- Holds up the arch of a corrugated cable hose on a take-out robot, and follows the hose as a carriage travels 500 mm.
- Datum: a point on the mast's centreline, 10 mm above the top edge of the flange that it is fixed to.
- Foot: the flat flange is 52 mm wide and reaches from 10 to 50 mm below the datum. It has two M5 screws 18 mm apart, 38 mm below the datum.
- Top: a hose holder 32 mm wide, with two M4 screws 13 mm apart, 466 mm above the datum.
- Motion: the top is drawn about 180 mm to one side and must spring back, every cycle, three shifts a day. It should stay stiff across that direction.
- Hose weight 0.55 kg, plus the cables in it.
- Moulding hall, indoors. 400 a year.

A stiff post with a hinge would need a bearing and a return spring. One flat leaf does both jobs: it bends easily in the carriage's direction and hardly at all across it.

The free length is 476 mm. At 1.5 mm thick, a 180 mm pull gives 3Etδ/2L² = about 340 MPa at the foot. Mild steel would stay bent, while hard 301 strip springs back and doesn't rust. Twice the thickness would double the stress, too much for a part that bends every cycle.

The leaf is 40 mm wide at the foot, where the moment is greatest, and tapers to 26 mm at the holder, which spreads the bending along it. It is laser cut from the hard strip and stays flat, since a fold could crack. Its edges are rounded afterwards, because a cut burr is where a fatigue crack would start.

The model, in FreeCAD:

```python
"""Mast. A leaf of spring strip that holds the hose up and bows after it.

Drawn lying flat: the datum is the origin, y runs up the mast and z through its thickness.
"""

import FreeCAD as App
import Part
from FreeCAD import Vector

CLEARANCE = {3: 3.4, 4: 4.5, 5: 5.5, 6: 6.6, 8: 9, 16: 17.5}  # ISO 273, medium
MAST_T = 1.5
MAST_FOOT_W = 40
MAST_TIP_W = 26
MAST_TS = (-50, 490)
MAST_HOLES = [(s * 9, MAST_TS[0] + 12) for s in (-1, 1)] + [(s * 6.5, MAST_TS[1] - 24) for s in (-1, 1)]


def drill(shape, points, d, depth):
    return shape.cut([Part.makeCylinder(d / 2, depth, p) for p in points])


(t0, t1), foot, tip = MAST_TS, MAST_FOOT_W / 2, MAST_TIP_W / 2
corners = [(-foot, t0), (foot, t0), (foot, 0), (tip, t1), (-tip, t1), (-foot, 0)]
outline = Part.makePolygon([Vector(x, y, 0) for x, y in corners + corners[:1]])
mast = Part.Face(outline).extrude(Vector(0, 0, MAST_T))

# The upright edges at the foot and the tip; those at y = 0 stay sharp
ends = [
    e for e in mast.Edges
    if abs(e.CenterOfMass.z - MAST_T / 2) < 1e-4 and abs(e.CenterOfMass.y) > 1
]
mast = mast.makeFillet(3, ends)

mast = drill(mast, [Vector(*at, 0) for at in MAST_HOLES[:2]], CLEARANCE[5], MAST_T)
mast = drill(mast, [Vector(*at, 0) for at in MAST_HOLES[2:]], CLEARANCE[4], MAST_T)

result = mast
Part.show(result)
```
